A brace for one joint in a welded tube frame.

- A 32 × 4 mm deck rail ends on a 48 mm side tube. Their centre lines meet at 95.6 degrees; that crossing is the datum.
- The brace goes in the angle below the rail, in the plane of both centre lines. That plane leans 29 degrees from upright.
- A second 32 mm tube, part of the seat frame, is welded to the rail's side 70 mm from the datum. It runs level, on the side toward which the brace leans. Its saddle weld reaches round to the rail's underside.
- Load: a 90 kg rider at 3 g, 2.65 kN downward, arriving through that second tube, many thousands of times.
- Outdoors.
- Two per vehicle, so 4,000 a year.

The load arrives 46 mm from the side tube's face, so it bends the rail's end by 2.65 kN × 46 mm = 122 N·m. In a 32 × 4 mm tube that is 55 MPa. The tube stands it, but all of it works on one ring of weld, again and again. A triangle under the rail shares it.

It is a flat 3 mm plate of S355, laser cut, welded in and powder coated with the frame. Two edges are set back 16 and 24 mm from the centre lines, so they lie on the tubes' surfaces. They are about 22 and 57 mm long between the rounded corners.

The seat tube's saddle weld would foul a longer upper edge. A shallow arc of 19.5 mm radius, centred 70 mm along the rail, would bite 3.5 mm into the plate there. It is not enough. The brace leans toward the seat tube, so the arc's edge would touch the tube itself, and its weld, some 3 mm wide, would have no room.

So the upper edge ends 50 mm along the rail from the datum, and the free edge runs straight from there to the lower corner. With its corner rounded, the brace stands about 8 mm off the seat tube, which is room for both welds, and has about 22 mm to weld on the rail. Where that weld ends, the load bends the rail by 2.65 kN × 24 mm = 64 N·m, which is 29 MPa.

The model, in FreeCAD:

```python
"""Deck gusset."""

import FreeCAD as App
import Part
from FreeCAD import Vector
from math import cos, sin, tan


def on_line(a, b, z):
    return a + (b - a) * ((z - a.z) / (b.z - a.z))


CAGE = (48, 2.5, 150)
HEAVY = (32, 4, 64)
SIDE_Y = 610
SILL_Z = 414
DECK_Z = 820
RAIL_Y = 255
HIP, HEEL = (Vector(x, SIDE_Y, z) for x, z in ((466, 940), (760, SILL_Z)))
DECK_BEND, DECK_END = Vector(460, RAIL_Y, DECK_Z), on_line(HIP, HEEL, DECK_Z)
GUSSET_REACH = 110
RAIL_REACH = 50  # the upper edge ends here, short of the seat tube and its weld


def gusset(along, down):
    """A flat triangle on the XZ plane, clear of both tubes.

    The origin is where the centre lines cross; x runs along the rail, and z away from it, which is downward on the vehicle.
    """
    thick = 3
    angle = along.getAngle(down)  # radians
    low, side = HEAVY[0] / 2, CAGE[0] / 2
    corners = [
        ((side + low * cos(angle)) / sin(angle), low),
        (RAIL_REACH, low),
        (GUSSET_REACH * cos(angle) + side * tan(angle / 2), GUSSET_REACH * sin(angle) - side),
    ]
    points = [Vector(x, -thick / 2, z) for x, z in corners]
    outline = Part.makePolygon(points + points[:1])
    piece = Part.Face(outline).extrude(Vector(0, thick, 0))
    upright = [e for e in piece.Edges if e.BoundBox.YLength > thick / 2]
    return piece.makeFillet(2, upright)


result = gusset(DECK_BEND - DECK_END, HEEL - HIP)
Part.show(result)
```
